Please design the static seal between an air cylinder and its lid, for 8 bar. Origin at the cylinder's centre.

The bore is oval, with 12.5 mm radii about x = ±4.5, and its chamfer reaches 12.8 mm. The lid's ends have 14.1 mm radii about the same centres, and the lid's rectangular body is 32.8 mm long in x and 36 mm wide in y. Four M3 screws at x = ±10.5, y = ±15, tightened to 0.9 N m, clamp it; nothing else limits the squeeze, and 0.4 mm is allowed for the clamped seal.

Air must cross at (-14, -11.8) and at (14, 11.8), through ways 2 mm wide or more; at the second place the housing's way is 3 mm wide and centred on (13.9, 12.2). At (14, -11.8) an air way ends against the solid lid, and at (-14, 11.8) one ends against the solid housing. Two switch slots come up through the seat on the -y side, to within 13.9 mm of the centre line; the lid is notched there, 11 mm wide and 4 mm deep, for their cables.

Fitters should not be able to block or join the air ways by laying it in wrongly. 3,000 a year.

The land beside the switch slots is barely more than 1 mm wide, so a moulded ring in a groove has no room. A flat gasket from 0.5 mm NBR-bonded cellulose sheet does. It is soft enough to follow the lid between screws, and clamps to about 0.4 mm.

The opening has 12.8 mm radii, which keeps the sheet out of the bore. Round the ends this leaves a ring 1.3 mm wide, and beside the cable notch 1.2 mm. Webs that narrow are too fine for a steel-rule die, so the outline is cut from sheet.

Two ears, 26.6 mm wide, reach under the screw pairs, and a 5 mm eye surrounds each air hole. The lid's corners get no gasket, so the screw force goes to the sealing ring.

All four air positions get the same 2 mm hole, though only two need one. Turned or flipped, the gasket still opens the right ways and keeps them apart.

CAD program (OpenSCAD, mm):

```openscad
// Cover gasket. Its four air holes are alike, so the ports stay open and apart whichever way it is laid in.

$fn = 96;

function corners(x, y) = [[x, y], [-x, y], [-x, -y], [x, -y]];

WIDTH = 36;
LOBE_R = 14.2;
BORE_LENGTH = 34;
BORE_WIDTH = 25;
OVAL_FLAT = BORE_LENGTH - BORE_WIDTH;
RISER_X = 14;
RISER_Y = 11.8;
RISER_D = 2;
DIRECT_RISER_X = 13.9;
DIRECT_RISER_Y = 12.2;
GASKET_THICKNESS = 0.5;
GASKET_OPENING = 25.6;
GASKET_EAR_WIDTH = 26.6;
GASKET_EYE_D = 5;
GASKET_BLEND = 1.5;
COVER_PLAY = 0.1;
COVER_SCREWS = corners(10.5, 15);
COVER_HOLE_D = 3.2;
CABLE_NOTCH_WIDTH = 11;
CABLE_NOTCH_DEPTH = 4;
CABLE_NOTCH_R = 2.2;

// An outline parallel to the cylinder's.
module oval(width) {
    hull()
        for (x = [-OVAL_FLAT / 2, OVAL_FLAT / 2])
            translate([x, 0]) circle(d = width);
}

module with_cable_notch() {
    difference() {
        children();
        translate([0, -WIDTH / 2])
            offset(r = CABLE_NOTCH_R)
                square([CABLE_NOTCH_WIDTH - 2 * CABLE_NOTCH_R,
                        2 * CABLE_NOTCH_DEPTH - 2 * CABLE_NOTCH_R], center = true);
    }
}

// A ring with an eye at each riser and an ear under each pair of screws; the cover's corners take no load from it.
module gasket_outline() {
    with_cable_notch()
        offset(r = -GASKET_BLEND) offset(delta = GASKET_BLEND) {
            oval(2 * (LOBE_R - COVER_PLAY));
            square([GASKET_EAR_WIDTH, WIDTH], center = true);
            for (p = corners(DIRECT_RISER_X, DIRECT_RISER_Y))
                translate(p) circle(d = GASKET_EYE_D);
        }
}

module gasket() {
    linear_extrude(height = GASKET_THICKNESS)
        difference() {
            gasket_outline();
            oval(GASKET_OPENING);
            for (p = COVER_SCREWS)
                translate(p) circle(d = COVER_HOLE_D);
            for (p = corners(RISER_X, RISER_Y))
                translate(p) circle(d = RISER_D);
        }
}

gasket();
```
